In a drone's outrunner motor, this shaft joins the rotor and propeller to two ball bearings. Heights are from the lower face of the lower bearing. The bearings, with 6 mm bore and 8.2 mm inner rings, fill 0 to 5 and 27 to 32. A wave washer, 8 mm across, sits above them from 32 to 33.5. The rotor's hub, bored 6.00 mm, fills 37 to 45 and must never slip. The propeller, also 6 mm bore, follows up to 58, under an M6 lock nut 9.1 mm high that pulls with about 1.5 kN. Below, an M3 screw and washer hold the shaft down against 50 N of thrust. Crews take that screw out and lift the rotor off by hand to change bearings. It turns at up to 8,500 rpm, outdoors, and 2,000 are needed a year.

Two fits pull in opposite directions: the hub must be tight and the bearings must slide. So one 6 mm shaft has three ground diameters. They are 5.99 mm through the bearings, 6.03 mm in the rotor's hub for a press fit, and 5.98 mm as a pilot for the propeller. Stainless 420 hardens, so repeated bearing changes do not score it, and it stands damp air.

An 8 mm collar from 33.5 to 37 presses on the wave washer below. Above, it is the stop against which the nut clamps rotor and propeller. It stays inside the 8.2 mm inner ring. The M6 thread starts at 57, 1 mm below the propeller's top, so the nut can pull down. It ends at 69, about 2 mm past the nut. The weakest section is the 4.6 mm thread relief: 1.5 kN on 16.6 mm² is 90 MPa. The foot is tapped M3, 7 mm deep.

CAD program (OpenSCAD, mm):

```openscad
// Motor shaft. Its collar stands on the wave washer; the propeller nut clamps propeller and rotor hub against the collar.
//
// z = 0 is the motor's underside, 3 mm below the lower face of the lower bearing: take 3 off each z for the brief's heights.

$fn = 96;
eps = 0.01;

BASE_H = 35;
LEAD_IN = 0.3;
BEARING_BORE = 6;
JOURNAL_D = BEARING_BORE - 0.01;
PRELOAD_H = 1.5;  // a wave washer of five turns under the shaft's collar loads both bearings with 10 N, and takes up the heat growth of the aluminium tube that holds them
HUB_UNDER = 40;
PROP_Z = 48;
SHAFT_D = 6;
SHAFT_TOP = 72;
COLLAR_D = 8;
SHAFT_SEAT_D = 6.03;
SHAFT_PILOT_D = 5.98;
THREAD_Z = 60;
RELIEF_W = 2;
RELIEF_ROOT_D = 4.6;
SHAFT_CHAMFER = 0.6;
SHAFT_TAP_L = 7;
SHAFT_DRILL_L = 10;
CENTRE_D = 2;
SHAFT_FOOT = 3;  // the washer on the foot hands the thrust to the lower inner ring
COLLAR_Z = BASE_H + PRELOAD_H;

// A solid of revolution about z from [radius, height] corners.
module turned(profile) {
    rotate_extrude()
        polygon(profile);
}

module shaft() {
    r = SHAFT_D / 2;
    c = SHAFT_CHAMFER;
    foot = SHAFT_FOOT;

    difference() {
        turned([
            [0, foot],
            [r - LEAD_IN, foot],
            [JOURNAL_D / 2, foot + LEAD_IN],
            [JOURNAL_D / 2, COLLAR_Z],
            [COLLAR_D / 2, COLLAR_Z],
            [COLLAR_D / 2, HUB_UNDER],
            [SHAFT_SEAT_D / 2, HUB_UNDER],
            [SHAFT_SEAT_D / 2, PROP_Z - 1],
            [SHAFT_PILOT_D / 2, PROP_Z - 0.5],
            [SHAFT_PILOT_D / 2, THREAD_Z - RELIEF_W],
            [RELIEF_ROOT_D / 2, THREAD_Z - RELIEF_W],
            [RELIEF_ROOT_D / 2, THREAD_Z],
            [r, THREAD_Z],
            [r, SHAFT_TOP - c],
            [r - c, SHAFT_TOP],
            [CENTRE_D / 2, SHAFT_TOP],
            [0, SHAFT_TOP - CENTRE_D / 2 / tan(30)]
        ]);
        translate([0, 0, foot - eps]) {
            cylinder(d = 3, h = SHAFT_TAP_L + eps);
            cylinder(d = 2.5, h = SHAFT_DRILL_L + eps);
        }
    }
}

shaft();
```
